A robot's head nods on a servo at one side. I need the plain support for the other side, which links the head's deck to a pivot screw. Two a year.

Datum is the nod axis. The deck's underside lies 18 mm above it and has two M3 screws, 8 mm ahead and 8 mm behind, which enter 6 mm. The pivot is a shoulder screw with an M5 thread 5 mm long, on the axis. It turns in a bush in the neck's bracket, which stands alongside, 3.5 mm outside the line of the M3 screws. The nod servo's case ends 3.3 mm inside that line. The bracket's web crosses 25 mm below the axis, and the head nods 20 degrees each way.

Someone may push the head sideways with 78 N, 94 mm above the axis. The servo's disc holds the other side, 49 mm along the axis, so this pivot then sees about 150 N up or down, and up to 78 N along the axis.

Two sets of threads decide the thickness. The pivot's M5 needs 5 mm of length, and the deck's M3 screws go into the top edge, where 6 mm of plate leaves 1.5 mm of wall on each side. So the piece is 6 mm 6061. That leaves 0.5 mm to the bracket and 0.3 mm to the servo's case.

From the side it is a small triangle with a round tip. The top edge is 26 mm long, which puts 5 mm of metal outside each M3 centre. The sides run down to a 9 mm radius round the pivot. As that end is round about the axis, it keeps the same 16 mm from the bracket's web through the whole nod.

Beside the M5 hole 13 x 6 mm is left, so 150 N gives 2 MPa. Along the axis, 78 N x 18 mm bends the plate at the deck with about 9 MPa.

It is laser-cut, and its top edge is then milled square to the faces: 0.1 mm of taper across the 6 mm would move the tip, 27 mm below, 0.45 mm aside, which is more than the room beside the servo. The M3 holes, 8 mm deep, are drilled and tapped in a jig.

The part in FreeCAD (millimetres):

```python
"""Nod idler."""

import math
import FreeCAD as App
import Part
from FreeCAD import Vector

SHOULDER_SCREW = {4: (3, 7, 2), 6: (5, 10, 3)}  # thread, which is as long as wide; head and its height
NECK_PLATE_T = 6
NECK_PIVOT = (6, 6)
HEAD_DECK_Z = 18
NOD_SCREWS = ((-14, 34), (-8, 8))
X = Vector(1, 0, 0)
Z = Vector(0, 0, 1)

# The sides run from the top corners, tangent to the round end about the pivot
radius = 9
half_width = 13
x = -NECK_PLATE_T / 2
angle = (math.atan2(HEAD_DECK_Z, half_width)
         + math.asin(radius / math.hypot(half_width, HEAD_DECK_Z)) - math.pi / 2)
y, z = radius * math.cos(angle), radius * math.sin(angle)

right = Vector(x, y, z)
left = Vector(x, -y, z)
top_right = Vector(x, half_width, HEAD_DECK_Z)
top_left = Vector(x, -half_width, HEAD_DECK_Z)
outline = Part.Wire([
    Part.LineSegment(right, top_right).toShape(),
    Part.LineSegment(top_right, top_left).toShape(),
    Part.LineSegment(top_left, left).toShape(),
    Part.Arc(left, Vector(x, 0, -radius), right).toShape(),
])
idler = Part.Face(outline).extrude(X * NECK_PLATE_T)

holes = [Part.makeCylinder(SHOULDER_SCREW[NECK_PIVOT[0]][0] / 2, NECK_PLATE_T, Vector(x, 0, 0), X)]
for screw_y in NOD_SCREWS[1]:
    holes.append(Part.makeCylinder(3 / 2, 8, Vector(0, screw_y, HEAD_DECK_Z), -Z))
idler = idler.cut(holes)

result = idler
Part.show(result)
```
